He dives, and he is always too early. Design the goalkeeper figure for a shadow theatre: a flat shape whose outline shows a man at full stretch.

He turns on a 6 mm shaft near his hip, from 3° clockwise to 84° anticlockwise of his drawn position. From the shaft, right and up, an M3 screw at (-24.3, 14.8) ties him to a steel arm behind him; its head is in front. Cloth tape will cover it.

A post stands 25 mm to the right of the shaft, in his plane, and he must clear it at every angle. To the left he may reach 127 mm from the shaft, where his hand swings past the corner of a gearbox. There is 3.5 mm between him and the bearing plate in front, partly filled by washers.

If a visitor catches his hand in mid-swing, the drive pushes with about 0.8 N m. Two a year, indoors.

The post decides where his weight lies: almost all of him is to the left of the shaft. The part on the right stays within about 19 mm over the whole swing, which leaves 6 mm to the post. His hand reaches 123 mm the other way.

He is laser-cut from 3 mm plywood, light and thin enough for the space. A separate opening between arm and side lets light through, so the arm shows in the shadow.

The shaft's hole is 6.2 mm and only centres him. The screw turns him, with 0.8 / 0.0284 = 28 N. Its head is sunk 1.65 mm into the front, so the tape lies flat over it.

Caught by the hand, he takes 0.8 / 0.123 = 6.5 N there. The stretched limb is about 7.7 mm wide, up to 59 mm from the hand: 6.5 × 59 / (3 × 7.7² / 6) = 13 N/mm², which the plywood can bear.

The model, in CadQuery:

```python
"""Keeper."""

from math import acos, atan2, cos, degrees, dist, radians, sin, tan
import cadquery as cq

VENEER = 3
SHAFT, PIVOT = (389, 715), (528, 793)
CRANK_R, CRANK_ANGLE = 64, 201
LINK_L = 164
ROCKER_L = 97
FLATS_ANGLE = 45
WIRE_CLAMPS = [(7, -34), (5, 28)]  # on the rocker
KEEPER = [(-65, 92), (-56, 94), (-47, 86), (-41, 72), (-39, 61), (-34, 57), (-12, 54), (2, 43), (-2, 38), (6, 26), (14, 6),
          (15, -8), (6, -17), (-12, -20), (-31, -14), (-38, 2), (-44, 20), (-47, 14), (-54, 16), (-60, -8), (-66, -5), (-89, 22),
          (-102, 29), (-110, 39), (-111, 52), (-104, 44), (-103, 51), (-97, 50), (-90, 34), (-67, 8), (-64, 17), (-66, 26),
          (-58, 41), (-51, 50), (-54, 65), (-63, 75), (-68, 85)]
KEEPER_GAP = [(-14, 37), (-6, 33), (0, 24), (5, 11), (0, 13), (-5, 25)]  # between his arm and his side
CLEAR = {3: 3.4, 4: 4.5, 5: 5.5, 6: 6.6}
SINK = {3: 6.7, 4: 9, 5: 11.2, 6: 13.4}  # ISO 10642 heads


def polar(radius, angle, centre=(0, 0)):
    return centre[0] + radius * cos(radians(angle)), centre[1] + radius * sin(radians(angle))


def bearing(a, b):
    return degrees(atan2(b[1] - a[1], b[0] - a[0]))


def less(a, b):
    return a[0] - b[0], a[1] - b[1]


def knee(a, reach_a, b, reach_b, side):
    """Where two bars from a and b meet: left (1) or right (-1) of the line from a to b."""
    span = dist(a, b)
    return polar(reach_a, bearing(a, b) + side * degrees(acos((reach_a**2 + span**2 - reach_b**2) / (2 * reach_a * span))), a)


CRANK_PIN = polar(CRANK_R, CRANK_ANGLE, SHAFT)
ROCKER_PIN = knee(PIVOT, ROCKER_L, CRANK_PIN, LINK_L, 1)
ROCKER_TURN = bearing(ROCKER_PIN, PIVOT) - 90
DRIVE_ARM_L, ROCKER_ARM_ANGLE = dist((0, 0), WIRE_CLAMPS[1]), ROCKER_TURN + bearing((0, 0), WIRE_CLAMPS[1])
KEEPER_ARM_ANGLE = ROCKER_ARM_ANGLE + 2 * FLATS_ANGLE
KEEPER_SCREW = polar(DRIVE_ARM_L, KEEPER_ARM_ANGLE, PIVOT)  # under the tape


def drawn_outline(points, slack=0.7):
    """A freehand outline through these corners: each is rounded by an arc that passes within `slack` of it."""
    corners = [cq.Vector(*p) for p in points]
    arcs = []
    for before, corner, after in zip(corners[-1:] + corners, corners, corners[1:] + corners[:1]):
        come, go = corner - before, after - corner
        turn = come.getAngle(go)
        if turn > 0.02:
            reach = min(0.46 * come.Length, 0.46 * go.Length, slack / tan(turn / 4))
            come, go = come.normalized(), go.normalized()
            arcs.append((corner - come * reach, corner + (go - come).normalized() * (reach * tan(turn / 4)), corner + go * reach))
    outline = cq.Workplane("XY").moveTo(arcs[-1][2].x, arcs[-1][2].y)
    for start, middle, end in arcs:
        outline = outline.lineTo(start.x, start.y).threePointArc((middle.x, middle.y), (end.x, end.y))
    return outline.close()


def sunk_holes(body, points, thread, z):
    """Holes for countersunk screws whose heads lie in the face at z."""
    top = cq.Workplane("XY", origin=(0, 0, z))
    return body.copyWorkplane(top).pushPoints(points).cskHole(CLEAR[thread], SINK[thread], 90)


part = (
    drawn_outline(KEEPER).extrude(VENEER)
    .cut(drawn_outline(KEEPER_GAP, slack=1.5).extrude(VENEER))
    .faces(">Z").workplane(origin=(0, 0, 0)).hole(6.2)
)

result = sunk_holes(part, [less(KEEPER_SCREW, PIVOT)], 3, VENEER)
```
